This bracket stands on the end of a robot's arm and carries an air cylinder that lifts one foot. Six a year.

The arm is 66 mm wide. Its seat is 20 mm deep, with two 5.5 mm holes 18 mm either side of centre and a 4 mm dowel between them, all 10 mm in from the arm's end. The cylinder's face is flush with that end. Its M4 screws arrive at 47 mm above the seat, 27 mm either side, and at 69 mm on centre. They reach 27.5 mm past the face, the first 7.5 mm plain.

One bracket in three also catches a fall. A 3 mm wire rope passes behind it, 32 mm above the seat, and pulls 4.6 kN out past the cylinder's sides. The rope must not slip off or bend tighter than 8 mm radius. An M6 eye with 8 mm of thread goes in the left side, 22 mm up. Expect water.

The fall sets the root. 4.6 kN at 32 mm tips the bracket about its front edge, 10 mm from the screws, so each of two M5 takes 4.6 x 32 / 10 / 2 = 7.4 kN. I give them 15 mm of thread in 6061-T6, in a block 66 x 77 x 20 mm. At six a year it is milled from solid and anodised.

Two pockets, 15 mm deep from the back, save mass and leave a 5 mm floor against the cylinder. The 12 mm outer walls and the 10 mm middle rib stay full depth, because the M4 threads need them. Each M4 hole is opened to 4.5 mm for its first 9 mm, which clears the screw's plain part.

The rope runs through a 5 mm cross hole in the middle rib, with 3 mm of metal behind it, so it can't slide off. At both back corners it lies in a groove whose floor has a radius of 8 mm. Both bends start 24.9 mm from centre, so the floor reaches 32.9 mm and stays 0.1 mm inside the bracket's side. From 25.5 mm the curve would end 0.5 mm outside the side, which would cut it off after 70 degrees, and the rope would turn the last 20 over a bare edge, tighter than 8 mm. The floor curves on past 90 degrees and out through the cylinder's seat face, beside the cylinder, so a rope that leans in meets no edge of the bracket there either. All three brackets are made alike.

The part in CadQuery (millimetres):

```python
"""Inner bracket."""

import cadquery as cq

FRAME_T, ARM_W = 20, 66
INNER_H = 100
REBATE = 2
CLEAR, TIGHT = {3: 3.4, 4: 4.5, 5: 5.5, 6: 6.6}, 0.02  # screws' holes, and how much smaller a pressed part's seat is
CYL_HOLES = [(-27, 165), (27, 165), (0, 147), (0, 187)]  # across, and height off the wall that the robot climbs, like every _H here; the seat is at 118
INNER_SCREWS = [*CYL_HOLES[:2], CYL_HOLES[3]]
BRACKET_T = 20
BRACKET_CORNER = 8
INNER_BRACKET_L = 77
BRACKET_SCREW_Y, BRACKET_THREAD = 18, 15
SHANK_ROOM = 9  # a counterbore for the plain part of the cylinder's screws
DOWEL_D = 4
DOWEL_HOLE = 10
POCKET_Y, POCKET_W, POCKET_FROM, POCKET_RIM, POCKET_DEEP, POCKET_R = 13, 16, 24, 7, 15, 4.5
INNER_ROOT_H = INNER_H + FRAME_T - REBATE
EYE_H = 140
EYE_D = 6
EYE_TAPPED = 9.5
EYE_DRILLED = 11.5
SLING_H = 150
ROPE_WAY_D, ROPE_WAY_SUNK, ROPE_WAY_R = 5, 5.5, 10.5  # a cross hole, and a groove round each back corner of the bracket
ROPE_WAY_Y = ARM_W / 2 + ROPE_WAY_D / 2 - 0.1 - ROPE_WAY_R  # where the grooves begin to bend: their floors stay 0.1 inside the bracket's sides

INNER_BRACKET_HOLES = [(y, h - INNER_ROOT_H) for y, h in INNER_SCREWS]
ROPE_WAY_AT = cq.Vector(0, SLING_H - INNER_ROOT_H, BRACKET_T - ROPE_WAY_SUNK)


def bracket_pockets(length):
    """Centre and size of each pocket."""
    return [((s * POCKET_Y, (POCKET_FROM + length - POCKET_RIM) / 2), (POCKET_W, length - POCKET_RIM - POCKET_FROM)) for s in (-1, 1)]


def bracket(length, holes):
    """Its root is y = 0, and the cylinder lies on z = 0."""
    body = (
        cq.Workplane("XY")
        .box(ARM_W, length, BRACKET_T, centered=(True, False, False))
        .edges("|Z and >Y")
        .fillet(BRACKET_CORNER)
    )
    for centre, size in bracket_pockets(length):
        pocket = (
            cq.Workplane("XY", origin=(*centre, BRACKET_T - POCKET_DEEP))
            .rect(*size)
            .extrude(POCKET_DEEP)
            .edges("|Z")
            .fillet(POCKET_R)
        )
        body = body.cut(pocket)

    # M4 for the cylinder
    face = cq.Workplane("XY")
    body = body.copyWorkplane(face).pushPoints(holes).circle(4 / 2).cutBlind(BRACKET_T)
    body = body.copyWorkplane(face).pushPoints(holes).circle(CLEAR[4] / 2).cutBlind(SHANK_ROOM)

    root = cq.Workplane("XZ", origin=(0, 0, BRACKET_T / 2))
    screws = [(s * BRACKET_SCREW_Y, 0) for s in (-1, 1)]
    body = body.copyWorkplane(root).pushPoints(screws).circle(5 / 2).cutBlind(-BRACKET_THREAD)
    body = body.copyWorkplane(root).pushPoints(screws).circle(4.2 / 2).cutBlind(-(BRACKET_THREAD + 3))
    return body.copyWorkplane(root).circle((DOWEL_D - TIGHT) / 2).cutBlind(-DOWEL_HOLE)


part = bracket(INNER_BRACKET_L, INNER_BRACKET_HOLES)

# M6 for the safety eye
eye = cq.Workplane("YZ", origin=(-ARM_W / 2, EYE_H - INNER_ROOT_H, BRACKET_T / 2))
part = part.copyWorkplane(eye).circle(EYE_D / 2).cutBlind(EYE_TAPPED)
part = part.copyWorkplane(eye).circle(5 / 2).cutBlind(EYE_DRILLED)

# The sling's way: open grooves in the outer walls, and a hole in the middle rib that keeps it captive
for side in (-1, 1):
    bend = ROPE_WAY_AT + cq.Vector(side * ROPE_WAY_Y, 0, 0)
    groove = (
        cq.Workplane(cq.Plane(origin=bend, xDir=(0, 0, 1), normal=(-side, 0, 0)))
        .moveTo(ROPE_WAY_R / 2, 0)
        .slot2D(ROPE_WAY_R + ROPE_WAY_D, ROPE_WAY_D)
        .extrude(ROPE_WAY_Y - POCKET_Y)
        .moveTo(ROPE_WAY_R / 2, 0)
        .slot2D(ROPE_WAY_R + ROPE_WAY_D, ROPE_WAY_D)
        .revolve(135, (-ROPE_WAY_R, 0, 0), (-ROPE_WAY_R, 1, 0))  # on past 90, out through z = 0
    )
    part = part.cut(groove)
part = part.cut(cq.Workplane("YZ", origin=ROPE_WAY_AT.toTuple()).circle(ROPE_WAY_D / 2).extrude(POCKET_Y, both=True))

result = part
```
